An actuator in a combat robot hangs between two walls on a pair of trunnions, and this is the outboard one. Measured from the actuator's axis, its housing has a flat at 20.2 mm with a reamed hole, 11.97 in diameter. Inside, a screw turns in a bore 12.6 mm in diameter that must stay free. The wall begins at 38.2 mm, is 9.5 thick, and holds a bush of 12 mm bore and 8 length at its middle. The opposite trunnion's bush is centred 28.5 mm from the axis. The actuator pushes with 6,230 N at most and rocks by less than 5°. The wall's position varies by a few tenths. Two a year.

Being farther from the axis, this side takes the smaller share: 6,230 x 28.5 / 71.4 = 2.5 kN. Its lever is longer, though. At the housing's flat the bending is 2.5 kN x 22.7 mm = 57 N m, which makes about 330 MPa in a 12 mm section. Mild steel would yield, so I turn it from 42CrMo4.

- The inner 12 mm is turned to 12.01 and pressed into the housing. It ends 8.2 mm from the axis, 1.9 mm short of the screw's bore.
- An 18 mm collar seats on the flat, so the press stops at the right depth, and it stiffens the free length.
- The collar ends 0.4 mm before the wall, which takes up the wall's tolerance.
- The journal is 11.96 mm, with 0.04 of running play. It ends 0.5 mm inside the wall's far face.

The model, in CadQuery:

```python
"""Long trunnion."""

import cadquery as cq

LEAD_IN = 0.4
END_PLAY = 0.4  # between the collar and the wall
RUN = 0.04
TRUNNION_D = 12
LIFT_T = 9.53
SHAFT_WALL_X = 130.2
TRUNNION_WALL_X = SHAFT_WALL_X + 2 * LIFT_T
ACTUATOR_X = 111.1
HOUSING_FLAT = 20.2

COLLAR_D = 18


def land(diameter, start, end):
    return cq.Workplane("XY", origin=(0, 0, start)).circle(diameter / 2).extrude(end - start)


def trunnion(wall):
    collar_end = wall - END_PLAY
    housing_end = land(TRUNNION_D + 0.01, HOUSING_FLAT - 12, HOUSING_FLAT).faces("<Z").edges().chamfer(LEAD_IN)
    collar = land(COLLAR_D, HOUSING_FLAT, collar_end).faces("<Z or >Z").edges().chamfer(LEAD_IN)
    wall_end = land(TRUNNION_D - RUN, collar_end, wall + LIFT_T - 0.5).faces(">Z").edges().chamfer(LEAD_IN)
    return collar.union(housing_end).union(wall_end)


result = trunnion(TRUNNION_WALL_X - ACTUATOR_X)
```
